When a vacuum gauge is vented, its pointer swings back and has to come to rest against a fixed stop at zero. The stop stands in a 1.6 mm hole in the 0.6 mm aluminium dial, 59 mm from the pointer's axis; the pointer's flank passes 1.9 to 2.4 mm above the dial's face, and other moving blades pass 5.9 mm above it. The pointer rests on it with at most 0.13 N·mm, which is 0.002 N at that radius, indoors and for 10,000 gauges a year. The dial's zero mark, 2 mm wide and sunk 0.3 mm into the face from 56.5 mm outward, has its middle line 1.25 mm from the pin's axis.

With 0.002 N to carry, strength does not matter; the stop must stand square in thin sheet and keep its place. A small headed pin of nickel silver does that. It is ductile enough to be set over and does not rust beside the pointer.

The pin is 1.5 mm thick, for the 1.6 mm hole. A collar of 3 x 0.5 mm rests on the dial's face and keeps the pin upright, and the tail is set over behind the dial to 2.3 x 0.4 mm, so the sheet is clamped between the two. That needs a flat seat all round. A zero mark sunk from 56.5 mm outward reaches to 0.25 mm from the pin's axis and leaves about 43% of the collar's seat hollow, so the pin can lean toward the pointer when it is set over. The dial's designer is therefore asked to begin the zero mark 61 mm from the pointer's axis, clear of the collar, which reaches 60.5 mm. The same goes for the 0.6 mm scale line at zero, which starts at 60 mm and would still run under the collar's edge.

Above the face it stands 2.8 mm, collar included. That is 0.4 mm more than the pointer's upper side, so the pointer cannot ride over it, and 3.1 mm below the other blades.

CAD program (build123d, mm):

```python
"""Zero stop, as set over: the tail's end is at z = 0, the dial's face at z = 1."""

from build123d import *

UP = (Align.CENTER, Align.CENTER, Align.MIN)
DIAL_T = 0.6
PIN_D = 1.5
ZERO_STOP = [(2.3, 0.4), (PIN_D, DIAL_T), (3, 0.5), (PIN_D, 2.3)]


def height(steps):
    return sum(length for _, length in steps)


steps = ZERO_STOP
bore = 0
lead_in = (0, 0)

with BuildPart() as body:
    for n, (d, length) in enumerate(steps):
        with Locations((0, 0, height(steps[:n]))):
            Cylinder(d / 2, length, align=UP)
    for end, size in zip((0, -1), lead_in):
        if size:
            chamfer(body.edges().sort_by(Axis.Z)[end], size)
    if bore:
        Hole(bore / 2)

result = body.part
```
